- Job: close the front of a floor robot's hood and hold a forward-looking depth camera. 300 a year.
- Datum: centre of the camera's back face; x forward, y across, z up.
- Camera: 60 wide, 18 high, 12 deep, 35 g. Two M3 threads in its back at y ±22; lead leaves at the centre.
- Hood: 6 mm plastic, gently domed. Its skin lies 9 ahead of the datum at camera height and about 30 ahead at the lower screws.
- Hood opening behind the camera: 84 across, centred 8 above the datum.
- Pilot holes for 2.9 mm tapping screws: y ±85, z -102, square to the skin.
- The hood ends at z -134.
- Loads: knocks from bags and hands; wiped with detergent.
- A mechanic takes it off from the front, with the camera on it.

The camera's front would stand 3 mm proud of the hood, so the hatch has to swell around it. I mould it in ABS: the doubly curved face, camera pocket and screw floor then come from one small tool.

The shell is 2.5 mm thick and lies 0.3 mm off the hood. It is 226 mm wide at the foot, 112 at the top and about 180 high, and swells by up to 13 mm. The camera then sits about 14 mm behind the face at its middle, away from knocks. Whether the rim cuts into its view must be tested.

The pocket is 60.6 × 18.6 mm at its floor and opens at 1° so that it leaves the mould. The floor has two 3.4 mm holes for the camera's screws and a 10 mm hole for the lead. Two more 3.4 mm holes fix the foot. A slot of about 66 × 10 mm near the top gives fingers a hold.

The model, in build123d:

```python
"""Hatch, in the robot's coordinates: x runs backward, z up. The brief's datum lies at (-625, 0, 1014)."""

import functools
import math
from build123d import *

def steps(a, b, n):
    return [a + (b - a) * k / n for k in range(n + 1)]


HALF_L, HALF_W = 659, 481
WAIST, CROWN = 730, 420  # heights
FULL_FRONT, FULL_REAR, FULL_SIDE, FULL_TOP = 5, 7.8, 5, 5  # 2 would be an ellipse
BOW = 0.34  # share of a plain ellipse, which crowns sides, ends and top
COVER_T = 2.5
COVER_LIFT = 0.3
CAMERA = (60, 18, 12)
CUT, KEEP = Mode.SUBTRACT, Mode.INTERSECT
UP = (Align.CENTER, Align.CENTER, Align.MIN)
CLEAR = {3: 3.4, 4: 4.5, 5: 5.5, 6: 6.6, 8: 9, 10: 11}  # clearance holes


def facing(at, way, across=None):
    """A place at a point, with its z along way."""
    return Plane(at, x_dir=across, z_dir=way).location


def rod(d, start, end, mode=Mode.ADD):
    way = Vector(end) - Vector(start)
    with Locations(facing(start, way)):
        Cylinder(d / 2, way.length, align=UP, mode=mode)


def outline(points, r=0):
    """A polygon with rounded corners."""
    with BuildSketch() as shape:
        with BuildLine():
            Polyline(*points, close=True)
        make_face()
        if r:
            fillet(shape.vertices(), r)
    return shape.sketch


def level(x, y, z):
    """1 on the skin, less inside it."""
    u, v = abs(x) / HALF_L, abs(y) / HALF_W
    plan = (1 - BOW) * (u ** (FULL_REAR if x > 0 else FULL_FRONT) + v**FULL_SIDE) + BOW * (u * u + v * v)
    return plan + (max(z - WAIST, 0) / CROWN) ** FULL_TOP


def hit(start, way):
    """Where a ray from inside meets the skin."""
    near, far = 0, 1000 / math.hypot(*way)
    for _ in range(36):
        mid = (near + far) / 2
        near, far = (mid, far) if level(*(s + w * mid for s, w in zip(start, way))) < 1 else (near, mid)
    return Vector(*(s + w * near for s, w in zip(start, way)))


def normal(p):
    x, y, z = p
    return Vector(level(x + 0.1, y, z) - level(x - 0.1, y, z), level(x, y + 0.1, z) - level(x, y - 0.1, z), level(x, y, z + 0.1) - level(x, y, z - 0.1)).normalized()


def out(p, by):
    return p + normal(p) * by


def on_skin(p, by=0):
    """A place on the skin, z outward and x level."""
    n = normal(p)
    return facing(out(p, by), n, Vector(0, 0, 1).cross(n))


def surface(spot, us, vs, offset=0):
    """A smooth face through spot(u, v), moved along its normals."""
    def moved(u, v):
        n = (spot(u + 0.01, v) - spot(u - 0.01, v)).normalized().cross((spot(u, v + 0.01) - spot(u, v - 0.01)).normalized())
        return spot(u, v) + n.normalized() * offset

    ribs = [Edge.make_spline([moved(u, v) if offset else spot(u, v) for v in vs], parameters=list(range(len(vs)))) for u in us]
    return Shell.make_loft([Wire([rib]) for rib in ribs]).face()


def free_edges(faces):
    edges = [e for f in faces for e in f.edges()]
    return [e for e in edges if sum(e.is_same(other) for other in edges) == 1]


def walled(outer, inner):
    """The solid between an outer and an inner skin, closed along their rims."""
    rims = free_edges(inner)
    bands = [Face.make_surface_from_curves(e, min(rims, key=lambda r: (r @ 0.5 - e @ 0.5).length)) for e in free_edges(outer)]
    return Solid(Shell([*outer, *inner, *bands])).fix()


def sheet(spot, us, vs, t):
    return walled([surface(spot, us, vs)], [surface(spot, us, vs, -t)])


def nose(y, z):
    return hit((0, y, z), (-1, 0, 0))


HATCH_SCREWS = [nose(y, 912) for y in (-85, 85)]


def peak(v, start, crest, end):
    """0 at start and end, 1 at the crest: straight flanks with rounded feet and tip."""
    t = (v - start) / (crest - start) if v < crest else (end - v) / (end - crest)
    r = 22 / (crest - start if v < crest else end - crest)
    t = min(max(t, 0), 1)
    return (t * t / (2 * r) if t < r else 1 - r - (1 - t) ** 2 / (2 * r) if t > 1 - r else t - r / 2) / (1 - r)


def drafted(plane, size, r, z0, z1):
    """A rounded rectangle that widens by 1 degree from z0 toward z1."""
    grow = abs(z1 - z0) * math.tan(math.radians(1))
    with BuildPart(mode=Mode.PRIVATE) as body:
        for z, by in ((z0, 0), (z1, grow)):
            with BuildSketch(plane.offset(z)):
                RectangleRounded(size[0] + 2 * by, size[1] + 2 * by, r + by)
        loft()
    return body.part


def camera_boss(floor):
    return drafted(floor, (CAMERA[0] + 5, CAMERA[1] + 5), 4.2, -COVER_T, 45)


def camera_pocket(floor):
    """With holes for two screws from behind and for the lead."""
    with BuildPart(mode=Mode.PRIVATE) as pocket:
        add(drafted(floor, (CAMERA[0] + 0.6, CAMERA[1] + 0.6), 2, 0, 36))
        for d, x in ((CLEAR[3], -22), (10, 0), (CLEAR[3], 22)):
            rod(d, floor.from_local_coords((x, 0, 0)), floor.from_local_coords((x, 0, -COVER_T)))
    return pocket.part


def drafted_rim(look, apex, plan):
    """The outline of a moulding, which widens outward from a far apex. plan(seen) draws it."""
    def seen(points):
        return [tuple(p * (apex / (apex + p.Z)))[:2] for p in map(look.to_local_coords, points)]

    shape = plan(seen)
    return Solid.make_loft([look * Pos(0, 0, z) * scale(shape, 1 + z / apex, about=(0, 0, 0), mode=Mode.PRIVATE).face().outer_wire() for z in (-160, 130)])


def moulded_cover(skin, rim, floor, windows, screws):
    with BuildPart() as cover:
        add(sheet(*skin, COVER_T))
        add(rim, mode=KEEP)
        add(camera_boss(floor) & Solid.extrude(surface(*skin, -COVER_T / 2), floor.z_dir * -80))
        add([camera_pocket(floor), *windows], mode=CUT)
        with Locations(*[on_skin(p) for p in screws]):
            Cylinder(CLEAR[3] / 2, 20, mode=CUT)
    return cover.part


HATCH_FLOOR = Plane((-625, 0, 1014), x_dir=(0, -1, 0), z_dir=(-1, 0, 0))
HATCH_EDGE = [(113, 890), (113, 985), (56, 1071)]  # y and z


@functools.cache
def hatch_features():
    def spot(z, y):
        return out(nose(y, z), COVER_LIFT + COVER_T + 13 * peak(y, -105, 0, 105) ** 0.8 * peak(z, 925, 1003, 1050))

    def plan(seen):
        return outline(seen([nose(y, z) for y, z in HATCH_EDGE] + [nose(-y, z) for y, z in HATCH_EDGE[::-1]]), 12)

    look = Plane((-630, 0, 975), HATCH_FLOOR.x_dir, HATCH_FLOOR.z_dir)
    finger_slot = drafted(Plane((-620, 0, 1059), look.x_dir, look.z_dir), (66, 10), 2, 0, -40)
    return (spot, steps(880, 1080, 28), steps(-122, 122, 26)), drafted_rim(look, 5000, plan), HATCH_FLOOR, [finger_slot], HATCH_SCREWS


result = moulded_cover(*hatch_features())
```
